We need the stator core for the motor that spins a vacuum pump at 48,000 rpm: three phases, 800 Hz, 0.057 N·m, 5.3 A a phase.

Inside it turns a two-pole magnet, 20 mm across and 25 mm long, in a 22 mm sleeve. The shaft can move about 0.05 mm sideways in its damped bearings, and purge gas rises through the same gap. Outside is an aluminium housing with a 48 mm H7 bore. Taking the magnet's lower end as zero, the housing has a ledge at 25 mm, 45 mm inside, and a snap ring just below zero. The core must stay tight in that bore at 100 °C and pass its heat into it.

Our fitters wind it by hand with 0.5 mm enamelled strands. It works in fore-vacuum. Build 300 a year, with no money for dies.

At 800 Hz solid iron would overheat from eddy currents, so the core is a stack of 0.2 mm NO20 sheets, 25 mm high to match the magnet. Laser cutting needs no die. The sheets are bonded and the outside is then ground.

- **Slots:** twelve, which gives each phase two slots under each pole. Their 1.6 mm mouths let the 0.5 mm strands in.
- **Iron:** 3 mm teeth on a 6.15 mm pitch concentrate the gap field about 2.05 times. The 5.5 mm yoke carries half a pole's flux, 11.75 / 5.5 = 2.1 times, so neither saturates much before the other.
- **Bore:** 23.5 mm, 0.75 mm clear of the sleeve. That covers the shaft's movement and passes the purge gas.
- **Outside:** 48.09 mm, a 0.09 mm shrink fit. At 100 °C the aluminium outgrows the steel by 48 × 11.6e-6 × 80 = 0.045 mm, so about half the nominal grip remains.

CAD program (CadQuery, mm):

```python
"""Motor core."""

import cadquery as cq

CORE_D = 48
CORE_BORE = 23.5
CORE_H = 25
CORE_SHRINK = 0.09
SLOTS, SLOT_IN, SLOT_OUT, TOOTH, SLOT_MOUTH = 12, 26, 37, 3, 1.6


def motor_slots():
    teeth = (
        cq.Workplane("XY")
        .polarArray(SLOT_OUT / 2, 0, 360, SLOTS)
        .rect(SLOT_OUT / 2, TOOTH)
        .extrude(CORE_H)
    )
    return (
        cq.Workplane("XY")
        .circle(SLOT_OUT / 2)
        .circle(SLOT_IN / 2)
        .extrude(CORE_H)
        .cut(teeth)
    )


stock = 0

mouths = (
    cq.Workplane("XY")
    .polarArray(SLOT_IN / 2, 180 / SLOTS, 360, SLOTS)
    .rect(2 * TOOTH, SLOT_MOUTH)
    .extrude(CORE_H)
)

core = (
    cq.Workplane("XY")
    .circle((CORE_D + CORE_SHRINK) / 2 + stock)
    .circle(CORE_BORE / 2)
    .extrude(CORE_H)
    .cut(motor_slots())
    .cut(mouths)
)

result = core
```
